- Foot of a sheet-steel cable hood on a robot's turning deck; it presses a foam gasket onto the deck.
- Datum: the deck's turning axis. x runs rearwards, y sideways.
- Hood, 2 mm steel: front wall's outer face at x = 99, side walls' outer faces at y = ±78, back wall curved to a 173 mm inner radius. All are to be joined to the frame without gaps.
- Deck: milled land from x = 94.5 rearwards.
- The frame must drop over a cable clamp that covers x = 102.5 to 157.5 and y = ±62.5, with rear corners of 10 mm radius. Two screw heads, 7 mm across, stand out behind it to x = 161.5 at y = ±40.
- Foam: 5 mm, squeezed to 3.5.
- Spatter and splashes, IP54. 300 a year.

Thin hood walls would cut into foam, so they need a flat foot. The frame is that foot: a ring laser-cut from 2 mm DC01, the hood's own sheet, so it welds to the walls all round.

The opening is set by the clamp. It runs from x = 101 to 163 and y = ±64, which leaves 1.5 mm at the clamp's front and sides, and at least 1.2 mm behind the screw heads. Its rear corners follow a 168.5 mm radius, so the band there is still 4.5 mm wide.

Outside, the ring is flush with the side walls and follows the back wall's curve. The sides are 14 mm wide and the rear 10 in the middle.

At the front the opening starts level with the wall's inner face. The ring runs on to x = 95, 4 mm ahead of the wall. That makes a 6 mm band for the foam, and a ledge for the weld.

The part in build123d (millimetres):

```python
"""Hood frame. Passes over the cable clamp, and carries the gasket. Here x runs forwards from the turning axis, so the brief's x = 99 is -99"""

import math
from build123d import *

TURRET_R = 173
HOOD_T = 2
HOOD_FRONT = -99
HOOD_W = 156
HOOD_LEDGE, HOOD_OPENING = -95, (-163, 64, 168.5)  # the front of the hood's frame; the rear, half width and radius of its opening
CUT = Mode.SUBTRACT


def upward(wire):
    face = Face(wire)
    return face if face.normal_at().Z > 0 else -face


def outline(corners):
    """A face through corners (u, v), or (u, v, radius) where they are round."""
    face = upward(Wire.make_polygon([c[:2] for c in corners]))
    for u, v, r in (c for c in corners if len(c) > 2):
        face = face.fillet_2d(r, [min(face.vertices(), key=lambda p: math.dist((p.X, p.Y), (u, v)))])
    return face


def oblong(u0, u1, v0, v1, r=0):
    return outline([(u, v, r) if r else (u, v) for u, v in ((u0, v0), (u1, v0), (u1, v1), (u0, v1))])


def disc(u, v, r):
    return upward(Wire.make_circle(r, Plane((u, v, 0))))


def machine(cuts):
    if tools := [solid for cut in cuts for solid in cut.solids()]:
        add(tools, mode=CUT)


def plate(face, thickness, holes=(), windows=(), drilled=()):
    """A flat piece: holes are (u, v, diameter), windows are faces, and drilled ones are made after cutting."""
    with BuildPart() as sheet:
        with BuildSketch():
            add(face)
            for u, v, d in holes:
                with Locations((u, v)):
                    Circle(d / 2, mode=CUT)
            for window in windows:
                add(window, mode=CUT)
        extrude(amount=thickness)
        machine(drilled)
    return sheet.part


def hood_plan(front):
    return (disc(0, 0, TURRET_R) & oblong(-2 * TURRET_R, front, -HOOD_W / 2, HOOD_W / 2, 2 * HOOD_T)).face()


thickness = HOOD_T

back, half, r = HOOD_OPENING

result = plate(hood_plan(HOOD_LEDGE), thickness, (), [(disc(0, 0, r) & oblong(back, HOOD_FRONT - HOOD_T, -half, half, 5)).face()])
```
